A tracked robot of 450 kg has two towing eyes on its nose. This part anchors one eye in the hull's front plate.

- Front plate: mild steel, 5 mm thick, upright, with a round hole of 22.3 mm for this part.
- Eye: bought eye bolt, M12, thread 20.5 mm long, collar 30 mm across, rated at 340 kg in line.
- Load: the robot is dragged with its brakes locked. At a friction of 0.8 that is 3.5 kN, shared by both eyes.
- The hull is closed against hose water, and no water may pass along the thread.
- The eye is changed from outside, with no access behind the plate.
- 80 a year.

A 5 mm plate holds fewer than three turns of M12, so the thread needs a body of its own. I turn it from S235, which welds to the plate without trouble.

A 22 mm spigot drops through the hole and centres the boss. A 35 mm head, 14 high, lies on the outside of the plate, so a pull on the eye goes into the weld round the head. The head's flat face is 33 across inside its chamfer and carries the whole 30 mm collar.

The thread is 23.5 deep for the 20.5 mm bolt, so the collar seats before the bolt bottoms. The spigot runs 18 mm back from the head, which makes the boss 32 long. The drill's point then stops about 2 mm short of the rear face. The hole is blind and the hull stays closed. Each eye sees 1.8 kN, under 60% of its rating.

The model, in OpenSCAD:

```openscad
// Eye boss.

$fn = 96;

EYE_BOSS_H = 14;
EYE_BOSS_D = 35;
SPIGOT_D = 22;
SPIGOT_H = 18;
CHAMFER = 1;

THREAD_D = 12;
THREAD_DEPTH = 23.5;
PITCH = 1.75;
TAP_DRILL = 10.2;

eps = 0.01;


// A blind thread, with the tap drill's hole running on below it.
module tapped(d, depth, pitch, drill) {
    core = drill / 2;
    end = depth + 2 * pitch;
    rotate_extrude()
        polygon([
            [0, eps], [d / 2, eps], [d / 2, -depth], [core, -depth],
            [core, -end], [0, -end - 0.6 * core]
        ]);
}


module boss() {
    r = EYE_BOSS_D / 2;
    spigot_r = SPIGOT_D / 2;
    rotate_extrude()
        polygon([
            [0, -SPIGOT_H],
            [spigot_r - CHAMFER, -SPIGOT_H],
            [spigot_r, -SPIGOT_H + CHAMFER],
            [spigot_r, 0],
            [r, 0],
            [r, EYE_BOSS_H - CHAMFER],
            [r - CHAMFER, EYE_BOSS_H],
            [0, EYE_BOSS_H]
        ]);
}


difference() {
    boss();
    translate([0, 0, EYE_BOSS_H])
        tapped(THREAD_D, THREAD_DEPTH, PITCH, TAP_DRILL);
}
```
